Four M3 bolts hold a plastic shoulder bracket to a pole clamp. This piece lies between their heads and the bracket, and spreads their load.

- Seat: a recess in the bracket's back wall, 44.6 mm wide, 3 mm deep and 56 high, open at top and bottom.
- Bolts: M3 × 20 with low round heads, 5.7 mm across and 1.65 high. Measured from the recess's centre they stand at ±15 mm across, 4 below and 19 above. Their heads bear 2 mm in front of the recess's floor.
- A rotor turns in front, at least 16 mm from the recess's floor.
- Load: a blocked drive pulls the bracket off the clamp with 360 N and pushes it down with 330 N. Both act on the rotor's axis, level with the recess's centre and 52 mm in front of the clamp's face.
- Dry rooms; 60 a year.

The bolts need a common seat that drops into the recess. A flat PLA plate does it, printed flat with the head seats upward.

It is 44 mm wide, which leaves 0.3 mm a side in the recess, and 53 high, so all four bolts stand well inside it. The direct pull is 360 / 4 = 90 N a bolt, and the downward push adds to the upper pair by tilting the bracket. About the bracket's lower edge, 28 mm below the recess's centre, the two make 330 × 52 + 360 × 28 = 27,240 N mm. The bolts stand 24 and 47 mm above that edge and share this by their height, so an upper one takes 27,240 × 47 / (2 × (24² + 47²)) = 230 N. On the 16.4 mm² under its head that is 14 MPa, well below the 50 MPa or so at which PLA crushes.

At 4 mm thick it stands 1 mm out of the recess. The 6.4 mm counterbores go 2 mm in, which hides the 1.65 mm heads and leaves 2 mm of plastic under each. The front is then smooth and 12 mm clear of the rotor. The holes are 3.4 mm, and a 0.6 mm chamfer breaks the front edge.

CAD program (CadQuery, mm):

```python
"""Cradle pad. Spreads the load of the shoulder bracket's four bolts.

The origin is on the rotor's axis: the recess's centre is at x = 0, z = 0, and its floor at y = 43. z is up, and the heads face -y.
"""

import cadquery as cq

M3_CLEAR = 3.4
M3_SINK = 6.4
PAD_W, PAD_Y, PAD_Z = 44, (39, 43), (-28, 25)

SINK_DEPTH = 2
CRADLE_SCREWS = [(x, z) for x in (-15, 15) for z in (-4, 19)]

pad = (
    cq.Workplane("XY", origin=(-PAD_W / 2, PAD_Y[0], PAD_Z[0]))
    .box(PAD_W, PAD_Y[1] - PAD_Y[0], PAD_Z[1] - PAD_Z[0], centered=False)
    .faces("<Y")
    .edges()
    .chamfer(0.6)
    .copyWorkplane(cq.Workplane("XZ", origin=(0, PAD_Y[0], 0)))
    .pushPoints(CRADLE_SCREWS)
    .cboreHole(M3_CLEAR, M3_SINK, SINK_DEPTH)
)

result = pad
```
